Design the finger knob of a thumb screw that clamps the cursor on a woodworking fence stop.

- It holds a bought M6 stud, 35 mm long, fixed for good. Exactly 26 mm of stud must stand out below the knob's lowest face, or the tip will reach the fence's rule.
- A loose plastic ring, 15 mm outside, 10.2 mm bore and 5.5 mm high, lies between knob and ledge. The knob must centre it and press on its top without touching the ledge.
- Fingers give about 0.5 N·m, sometimes with dusty hands.
- A clamp lever sweeps overhead, so nothing may stand higher than 16.5 mm above the ledge.
- The two knobs of a stop are 22.5 mm apart, and each must turn without the other.

Quantity: 3,000 a year.

The stud's reach has to be right without measuring, so the thread itself is the stop: 9 mm of full thread, against whose end the stud is run home with thread locker. 35 less 9 leaves the 26 mm.

The head is 10 mm high, too short for that thread plus 4 mm of drilling past it. A spigot 10 mm across and 5 mm long below the head adds the depth, and centres the ring as well. It ends 0.5 mm above the ledge. The drill's point stops about 1 mm under the closed top, which stands 15.5 mm above the ledge, below the lever.

I turn it from C360 brass, which cuts and taps easily, and roll a diamond knurl for dusty fingers. At 15 mm across, two knobs leave 7.5 mm between them, too little for a finger, so they are gripped from the open sides.

CAD program (FreeCAD, mm):

```python
"""Knob. z = 0 is the head's underside, which presses on the ring: 5 mm above the knob's lowest face, 5.5 mm above the ledge."""

from math import cos, pi, radians, tan
import FreeCAD as App
import Part
from FreeCAD import Vector

THREAD, PITCH = 6, 1  # M6 throughout
CORE = THREAD - PITCH
MOUTH_D = 7
DRILL_POINT = 140
DRILL_PAST = 4 * PITCH
KNOB_D, KNOB_H, KNOB_EDGE = 15, 10, 0.4
KNURL_TEETH, KNURL_ROWS, KNURL_ROOT_D = 45, 6, 14.2  # rolled diamond knurl, DIN 82 RGE 1
KNURL_PITCH = KNOB_H / KNURL_ROWS
SPIGOT_D = 10
SPIGOT_H = 5
KNOB_THREAD = 9


def blind_thread(thread_depth):
    """The room of a countersunk, drilled and tapped hole, up from z = 0."""
    drill_depth, point = thread_depth + DRILL_PAST, CORE / 2 / tan(radians(DRILL_POINT / 2))
    outline = [(0, 0), (MOUTH_D / 2, 0), (THREAD / 2, (MOUTH_D - THREAD) / 2), (THREAD / 2, thread_depth),
               (CORE / 2, thread_depth), (CORE / 2, drill_depth), (0, drill_depth + point), (0, 0)]
    profile = Part.Face(Part.makePolygon([Vector(x, 0, z) for x, z in outline]))
    return profile.revolve(Vector(0, 0, 0), Vector(0, 0, 1), 360)


def diamond():
    """One point of the knurl, on the x axis."""
    across, along = 0.48 * pi * KNURL_ROOT_D / KNURL_TEETH, 0.48 * KNURL_PITCH
    x = KNURL_ROOT_D / 2 * cos(pi / KNURL_TEETH)
    base = [Vector(x, across, 0), Vector(x, 0, along), Vector(x, -across, 0), Vector(x, 0, -along)]
    tip = Vector(KNOB_D / 2, 0, 0)
    # its flanks are really those of crossing helical grooves
    outlines = [base] + [[base[i - 1], base[i], tip] for i in range(4)]
    faces = [Part.Face(Part.makePolygon(outline + [outline[0]])) for outline in outlines]
    return Part.makeSolid(Part.makeShell(faces))


thread, point = blind_thread(KNOB_THREAD), diamond()
knurl = []
for k in range(1, 2 * KNURL_ROWS):
    for i in range(KNURL_TEETH):
        tooth = point.copy()
        tooth.Placement = App.Placement(
            Vector(0, 0, k * KNURL_PITCH / 2),
            App.Rotation(Vector(0, 0, 1), 180 + (k + 2 * i) * 180 / KNURL_TEETH),
        )
        knurl.append(tooth)

head = Part.makeCylinder(KNURL_ROOT_D / 2, KNOB_H)
spigot = Part.makeCylinder(SPIGOT_D / 2, SPIGOT_H, Vector(0, 0, -SPIGOT_H))
spigot = spigot.makeChamfer(KNOB_EDGE, [e for e in spigot.Edges if e.BoundBox.ZMax < -SPIGOT_H / 2])
knob = head.fuse(spigot).cut(thread.translated(Vector(0, 0, -SPIGOT_H))).multiFuse(knurl)

result = knob
Part.show(result)
```
